- Stiffen the plate in which seven test cells are carried and slid into an instrument.
- The plate is acrylic, 440 × 64 × 6 mm, with seven 49 mm holes in a row at 61 mm pitch. It rests on tracks at its ends, 430 mm apart.
- Load: 1.5 kg, spread over the row. The cells' feet pass 1 mm above a fixed tray and must not touch it.
- Datum: the middle of the plate's rear edge, at its underside.
- Side legs under the plate have inner faces 210.5 mm left and right of datum.
- Cell jackets come to 7.7 mm in front of datum. A sensor's face is 2.2 mm behind it. The tray is 59 mm below. For a test the tracks lower the plate by 45 mm, over a fixed seat block whose top is 82.5 mm below datum before the plate moves.
- Provide a flat rear face for a 16 × 16 × 1 mm steel target, centred 152.5 mm left and 9.5 mm down.
- Users should still see the cells. Wet hands, water at 37 °C; 60 a year.

Even without holes, the plate would sag about 4.5 mm under 15 N over 430 mm, against 1 mm of clearance. Depth is the cheapest stiffness in the narrow space behind the jackets, so the rib is a strip on edge.

It is laser-cut from 4 mm clear acrylic, 34 mm high. Its second moment of area is 4 × 34³ / 12 = 13,100 mm⁴, and with a modulus of 3,000 MPa it sags 0.4 mm by itself. The plate's front edge can still twist further down, which is to be tested. The jackets stay 3.7 mm away, and 25 mm remain free above the tray. The seat block sets the limit on depth: with the plate lowered, 82.5 − 45 − 34 = 3.5 mm remain above it.

The 421 mm length just fills the space between the legs, so the rib also squares them when they are cemented. Its rear face is flush with the plate's edge. That puts the 1 mm target at 1.2 mm from the sensor.

No holes or notches are needed: plate and target are bonded to plain faces, and there is no stress raiser in the stretched lower edge.

CAD program (CadQuery, mm):

```python
"""Carrier rib."""

import cadquery as cq

CARRIER_LEG_X = 210.5
ACRYLIC = 4

result = cq.Workplane("XY").box(2 * CARRIER_LEG_X, ACRYLIC, 34).translate((0, -ACRYLIC / 2, -34 / 2))
```
